This body tilts between the two tines of a robot's forearm and carries the tool's turning joint. The datum is where tilt axis J5 and tool axis J6 cross.

- **Tines:** inner faces 33 mm to each side within 36 mm of J5, and 35 mm beyond. The gap ends 82 mm behind, with 20 mm corners. The body tilts 135° each way.
- **J5:** on the far side a reducer, 80 across, seats 15 mm out with eight M3 on a 74 circle. Inside it a bearing holder, 30 across, seats on the same face, with a 23 mm spigot pressed 3.5 mm into the body. On the near side a hollow trunnion with a 23 mm pilot seats 32 mm out with four M3 on 31.
- **J6:** a bearing cartridge with a 23 mm pilot, a reducer 60 across and a front ring with a 62.5 spigot are stacked from 45 mm forward. M3 × 35 screws on a 54 circle, up to eight, hold all three and reach 5 mm into the body.
- **Mitre gears** at the crossing need 23 mm bores, and fresh grease without dismantling.

The tool face, 80 mm out, takes 240 N; J5 peaks at 30 N m. Keep it light. 600 a year.

Bores on two crossing axes in a small rounded body suit a sand casting in A356, milled from four sides. It is a drum of 45.5 mm radius and 64 wide, 1 mm clear of each tine, with a nose 67 across. That leaves about 3 mm of wall round the J6 reducer.

The J5 reducer sits in a pocket 17 mm deep. Its edge comes within 5 mm of the nose's floor, and the J6 threads are 6 mm deep, so one of them would break through. I leave out the level pair and use six of the eight places.

To save mass, a crescent 16 mm wide is cored into the rear half from the near side, with 7 mm of wall outside it.

For the grease, an 8 mm way slants at 28° from a flat on the underside, past the cartridge, to the gears' teeth. A spot face square to it gives the drill a start. Four M3 threads round it hold a small sealed cover.

The model, in FreeCAD:

```python
"""Wrist."""

import math
import FreeCAD as App
import Part
from FreeCAD import Vector

UP, DOWN, FAR, NEAR, REAR, FRONT = (0, 0, 1), (0, 0, -1), (0, 1, 0), (0, -1, 0), (1, 0, 0), (-1, 0, 0)
# Bolts: (places, d, length, grip); places lie on the tapped face, z toward the heads
# Bore: (seat, steps); steps: (diameter, depth under the seat)
# Flat: (seat, outline, height); a milled face or pocket; the seat is its floor


def seat(at, way, x=None):
    z_dir = Vector(*way)
    x_dir = Vector(*(x or (FAR if abs(way[0]) > 0.9 else REAR)))
    return App.Placement(Vector(*at), App.Rotation(x_dir, z_dir.cross(x_dir), z_dir, "ZXY"))


def side_seat(x, y, z):
    return seat((x, y, z), FAR if y > 0 else NEAR)


def shift(x, y, z=0):
    return App.Placement(Vector(x, y, z), App.Rotation())


def placed(shape, plane):
    return shape.transformed(plane.toMatrix())


def polar(radius, angle, centre=(0, 0)):
    return centre[0] + radius * math.cos(math.radians(angle)), centre[1] + radius * math.sin(math.radians(angle))


def ring(pcd, count, start=0):
    return [polar(pcd / 2, start + 360 * k / count) for k in range(count)]


def grid(xs, ys):
    return [(x, y) for x in xs for y in ys]


def both(size):
    return -size, size


def on(plane, spots):
    return [plane * shift(x, y) for x, y in spots]


def rect(x0, x1, y0, y1, r=3):
    """Outlines are circles (x, y, r) joined by their tangents, anticlockwise; a hollow curve has a negative r."""
    return [(x0 + r, y0 + r, r), (x1 - r, y0 + r, r), (x1 - r, y1 - r, r), (x0 + r, y1 - r, r)]


XZ = seat((0, 0, 0), NEAR)
FLANGE_OUT = 80
DRAFT = math.tan(math.radians(1))
STOCK = 2
LEAD_IN = 0.5
SHEET = 2
PITCH = {3: 0.5, 4: 0.7, 5: 0.8, 6: 1, 8: 1.25, 10: 1.5, 12: 1.75}
J5_HAT = dict(od=80, ring=12, outer=(74, 8, 3, 22.5), spline_d=60, length=18, inner=(54, 8, 3, 22.5),
              wave=43, wave_h=6, recess=5, pilot=46)  # flat size 17, with a ground pilot bore in front of its teeth
J6_CUP = dict(od=60, flange=6, outer=(54, 8, 3, 0), body=60, depth=17, output=38, inner=(31, 4, 3, 0),
              hub=8, wave=43, pilot=48)  # flat size 17
O_RING = {"J1": (144, 2), "J1 spline": (107, 1.5), "J2": (92, 1.5), "J3": (70, 1.5), "J4": (73, 1.5), "J4 spline": (54, 1),
          "J5": (43, 1.5), "J6": (45, 1.5), "Grease cover": (12, 1.5)}
GROOVE_DEPTH = 0.8


def circle_spots(circle):
    return ring(circle[0], circle[1], circle[3])


def circle_bolts(plane, circle, length, grip):
    return on(plane, circle_spots(circle)), circle[2], length, grip


TINE_IN = 33
GEAR_WAY = 23
J6_PIN_CIRCLE = (31, 4, 3, 45)
WRIST_HALF, WRIST_R, WRIST_BLOCK, BLOCK_HALF, NOSE_R, NOSE_END = 32, 45.5, 40, 17, 33.5, 76.5
J5_FACE = side_seat(0, TINE_IN - J5_HAT["length"], 0)
J5_RING_BOLTS = circle_bolts(J5_FACE, J5_HAT["outer"], 20, J5_HAT["ring"])
TOOL_T = 9
CARTRIDGE_T = 3
FRONT_SPIGOT = 62.5
J6_FACE = seat((-FLANGE_OUT + TOOL_T + J6_CUP["depth"], 0, 0), REAR, UP)
NOSE_FLOOR = -J6_FACE.Base.x - J6_CUP["flange"] - CARTRIDGE_T
J6_RING_SPOTS = [(x, y) for x, y in circle_spots(J6_CUP["outer"]) if abs(x) > 1]  # six of the eight: the J5 reducer lies behind the level pair
J6_RING_BOLTS = (on(seat((-NOSE_FLOOR, 0, 0), FRONT, UP), J6_RING_SPOTS), J6_CUP["outer"][2], 35, 30)
J6_TRUNNION = side_seat(0, -WRIST_HALF, 0)
J6_PIN_BOLTS = circle_bolts(J6_TRUNNION, J6_PIN_CIRCLE, 12, 6)
NOSE_SEAT = seat((-NOSE_END, 0, 0), FRONT)
NOSE_FACE = (NOSE_SEAT, rect(-65, 65, -65, 65), 5)
WRIST_PAD = (J6_TRUNNION, [(0, 0, 34)], 3)
WRIST_SEATS = [(J6_TRUNNION, [(GEAR_WAY, 10)]),
               (side_seat(0, WRIST_HALF, 0), [(J5_HAT["od"], WRIST_HALF - J5_FACE.Base.y), (GEAR_WAY, 2 * WRIST_HALF + STOCK)]),
               (NOSE_SEAT, [(FRONT_SPIGOT, 7), (J6_CUP["od"], NOSE_END - NOSE_FLOOR), (GEAR_WAY, NOSE_END - 5)])]
SOLE_SEAT = seat((-27, 0, 0.5 + SHEET - WRIST_R), DOWN)
WRIST_SOLE = (SOLE_SEAT, rect(-22, 13, -28, 28, 6), 5)
WRIST_BOLTS = (on(SOLE_SEAT, grid(both(7), both(9))), 3, 8, SHEET)
GREASE_FLOOR = SOLE_SEAT * shift(0, 0, -GROOVE_DEPTH * O_RING["Grease cover"][1])
GREASE_SEAT = (GREASE_FLOOR, [(0, 0, O_RING["Grease cover"][0] / 2 + O_RING["Grease cover"][1])], 2)
GREASE_SLANT, GREASE_WAY, GREASE_SPOT_FACE = 28, (8, 43), (10, 7)  # the spot face lies square to the way, inside the O-ring
GREASE_MOUTH = GREASE_FLOOR * App.Placement(Vector(0, 0, 0), App.Rotation(Vector(0, 1, 0), -GREASE_SLANT)) * shift(0, 0, 4)
WRIST_DATUMS = [(seat((1.5 - WRIST_BLOCK, 0, z), FRONT), rect(-12, 12, -6, 6, 5.5), 3) for z in both(41)]  # milled pads above and below the nose


def arc(*points):
    return Part.Arc(*[Vector(x, y, 0) for x, y in points]).toShape()


def outline(circles, grow=0):
    if len(circles) == 1:
        x, y, r = circles[0]
        return Part.Wire([Part.Circle(Vector(x, y, 0), Vector(0, 0, 1), r + grow).toShape()])
    circles = [(x, y, r + grow) for x, y, r in circles]
    pairs = list(zip(circles, circles[1:] + circles[:1]))
    normals = [math.degrees(math.atan2(b[1] - a[1], b[0] - a[0]) - math.acos((a[2] - b[2]) / math.dist(a[:2], b[:2]))) for a, b in pairs]
    edges = []
    for k, (a, b) in enumerate(pairs):
        start, end = normals[k - 1], normals[k]
        sweep = (end - start) % 360 if a[2] > 0 else -((start - end) % 360)
        edges.append(arc(*[polar(a[2], start + sweep * f, a) for f in (0, 0.5, 1)]))
        edges.append(Part.LineSegment(Vector(*polar(a[2], end, a), 0), Vector(*polar(b[2], end, b), 0)).toShape())
    return Part.Wire(edges)


def slab(circles, *levels, plane):
    """A solid through an outline at levels (height, how much the outline has grown there)."""
    wires = [outline(circles, grow).translated(Vector(0, 0, height)) for height, grow in levels]
    return placed(Part.makeLoft(wires, True, True), plane)


def across(circles, y0, y1, taper=0):
    """A side outline (x, z) from y0 to y1."""
    return slab(circles, (-y0, 0), (-y1, -taper * abs(y1 - y0)), plane=XZ)


def drawn(circles, half):
    """A side outline with draft both ways from the parting at y = 0."""
    rise = DRAFT * half / 2
    return slab(circles, (-half, -rise), (0, rise), (half, -rise), plane=XZ)


def turned(profile, plane):
    """A profile (r, z), revolved about the plane's normal."""
    points = [Vector(r, 0, z) for r, z in profile]
    face = Part.Face(Part.makePolygon(points + points[:1]))
    return placed(face.revolve(Vector(0, 0, 0), Vector(0, 0, 1), 360), plane)


def cored(bore, steps):
    """What the core leaves of a bore: all of it but the machining stock."""
    plane, sizes = bore
    profile, top = [(0, 6)], 6
    for d, depth in sizes[:steps]:
        floor = -depth + STOCK
        profile, top = profile + [(d / 2 - STOCK, top), (d / 2 - STOCK, floor)], floor
    return turned(profile + [(0, top)], plane)


def mill(shape, *flats):
    for plane, circles, height in flats:
        shape = shape.cut(placed(Part.Face(outline(circles)).extrude(Vector(0, 0, height)), plane))
    return shape.removeSplitter()


def bore_out(shape, *bores):
    for plane, steps in bores:
        profile, top = [(0, 0)], 0
        for d, depth in steps:
            profile, top = profile + [(d / 2 + LEAD_IN, top), (d / 2, top - LEAD_IN), (d / 2, -depth)], -depth
        shape = shape.cut(turned(profile + [(0, top)], plane))
    return shape


def drill(shape, places, d, depth):
    for place in places:
        shape = shape.cut(placed(Part.makeCylinder(d / 2, depth, Vector(0, 0, -depth)), place))
    return shape


def tap(shape, *patterns):
    for places, d, length, grip in patterns:
        shape = drill(shape, places, d, math.ceil(length - grip + 1.5 * PITCH[d]))
    return shape


def wrist_skin():
    def flank(y, x, z, corner):
        return outline(rect(-x, -1, -z, z, corner)).translated(Vector(0, 0, y))

    rows = [(0, WRIST_BLOCK + 0.3, WRIST_R, 2), (BLOCK_HALF, WRIST_BLOCK, WRIST_R - 0.3, 2), (WRIST_HALF, WRIST_BLOCK - 1, 35, 12)]
    nose = [(0, 25), (WRIST_HALF - 0.4, 25), (WRIST_HALF - 0.4, WRIST_BLOCK + 1), (NOSE_R - 0.7, WRIST_BLOCK + 4), (NOSE_R, 66), (NOSE_R + 0.3, NOSE_END + 5), (0, NOSE_END + 5)]
    flanks = [flank(-y, *rest) for y, *rest in rows[:0:-1]] + [flank(*row) for row in rows]
    skin = drawn([(0, 0, WRIST_R)], WRIST_HALF)
    skin = skin.fuse(placed(Part.makeLoft(flanks, True, True), XZ)).removeSplitter()
    skin = skin.fuse(turned(nose, seat((0, 0, 0), FRONT)).common(drawn(rect(-NOSE_END - STOCK, 0, -50, 50), 40))).removeSplitter()
    return skin.fuse(across([(0, 0, 21)], 1 - WRIST_HALF, -WRIST_HALF - 1.5, taper=0.1)).removeSplitter()


def wrist_room():
    r, half, end = 30.5, 8, 88
    slot = Part.Wire([
        arc(*[polar(r + half, a) for a in (-end, 0, end)]),
        arc(*[polar(half, end + a, polar(r, end)) for a in (0, 90, 180)]),
        arc(*[polar(r - half, a) for a in (end, 0, -end)]),
        arc(*[polar(half, -end + a, polar(r, -end)) for a in (180, 270, 360)]),
    ])
    channel = Part.Face(slot).extrude(Vector(0, 0, WRIST_HALF + 8))
    return [placed(channel, XZ * shift(0, 0, -4)), cored(WRIST_SEATS[1], 1), cored(WRIST_SEATS[2], 2)]


wrist = wrist_skin()
for room in wrist_room():
    wrist = wrist.cut(room)
wrist = mill(wrist, NOSE_FACE, WRIST_PAD, WRIST_SOLE, GREASE_SEAT, *WRIST_DATUMS)
wrist = bore_out(wrist, *WRIST_SEATS)
wrist = drill(wrist, [GREASE_MOUTH], *GREASE_SPOT_FACE)
wrist = drill(wrist, [GREASE_MOUTH], *GREASE_WAY)
wrist = tap(wrist, J5_RING_BOLTS, J6_RING_BOLTS, J6_PIN_BOLTS, WRIST_BOLTS)

result = wrist.removeSplitter()
Part.show(result)
```
